This straight beam carries the four right-hand motors of a camera drone and houses their controllers, which slide in from its ends in sleeves 13.6 mm across. Measured from its middle, forward positive, the motors stand on top at 312, 104, -104 and -312 mm, and each lifts up to 4.3 N. A round plug of 6.8 mm enters from above 9.5 mm behind each motor, but ahead of the rearmost; a 2 mm grooved pin sets each mount 6.5 mm to the motor's other side. Two clamps hold the beam at ±208 mm, each set by a like pin 45° below horizontal on the outboard side. The wiring comes in at -67 mm on the inboard side through an 11 mm opening. Mounts and clamps ring the beam and will be bored to suit it. It should shed the controllers' heat into the rotors' wash. Yearly need: 250.

The controllers set the size. Their 13.6 mm sleeves need a 14 mm bore to slide, and a 16 × 1 mm tube has it. The load hardly matters: an outer motor's 4.3 N, 104 mm from its clamp, gives 447 N·mm on a section of 166 mm³, about 3 MPa. Aluminium 6061-T6 also conducts the controllers' heat to the air.

The tube is sawn to 656 mm, which leaves 16 mm beyond each end motor for its mount. All eleven holes are drilled in one jig, because they decide where every motor and clamp sits and how it is turned:

- four of 7.2 mm for the plugs, with 0.2 mm of room all round;
- four of 2 mm on top for the mounts' pins;
- two of 2 mm, 45° down, for the clamps' pins;
- one of 11 mm for the wiring.

Each hole goes through one wall only. Black anodising follows.

The model, in build123d:

```python
"""Right rail."""

import math
from build123d import *

PITCH = 208  # from motor to motor
VEE = 15  # each rail against the centre line
RIGHT = -1
STATIONS = [k * PITCH for k in (1.5, 0.5, -0.5, -1.5)]  # motors 1 to 4 along a rail
RAIL_D = 16
RAIL_WALL = 1
RAIL_L = 656
PIN_D = 2
MOUNT_PIN_AT = 6.5
CLAMP_PIN_DIP = 45
PHASE_HOLE = 7.2
PHASE_AT = 9.5
MOUNT_TURNS = (0, 0, 0, 180)  # each controller lies behind its motor, the last one ahead of it
INLET_D, INLET_AT = 11, -65  # the harness enters on the inner side
CLAMP_AT = PITCH  # midway between two motors


def sin(degrees):
    return math.sin(math.radians(degrees))


def cos(degrees):
    return math.cos(math.radians(degrees))


INLET_SLANT = RAIL_D / 2 * sin(VEE)  # of the harness, where it meets the rail's wall
UP = (Align.CENTER, Align.CENTER, Align.MIN)
CUT = Mode.SUBTRACT


def rail_holes(side):
    """Mouth, way in and diameter of each hole in a rail: for the motors' plugs, the pins of mounts and clamps, and the harness."""
    r = RAIL_D / 2
    upright = [((s + x * cos(turn), 0, r), (0, 0, -1), d) for s, turn in zip(STATIONS, MOUNT_TURNS) for x, d in ((-PHASE_AT, PHASE_HOLE), (MOUNT_PIN_AT, PIN_D))]
    y, z = side * cos(CLAMP_PIN_DIP), -sin(CLAMP_PIN_DIP)
    slanted = [((way * CLAMP_AT, r * y, r * z), (0, -y, -z), PIN_D) for way in (1, -1)]
    return upright + slanted + [((INLET_AT - INLET_SLANT, -side * r, 0), (0, side, 0), INLET_D)]


d = RAIL_D
wall = RAIL_WALL
start = -RAIL_L / 2
length = RAIL_L
drillings = rail_holes(RIGHT)

with BuildPart() as tube:
    with BuildSketch(Plane.YZ.offset(start)):
        Circle(d / 2)
        Circle(d / 2 - wall, mode=CUT)
    extrude(amount=length)
    for mouth, way, size, *depth in drillings:
        with Locations(Plane(mouth, z_dir=way)):
            Cylinder(size / 2, depth[0] if depth else d / 2, align=UP, mode=CUT)

result = tube.part
```
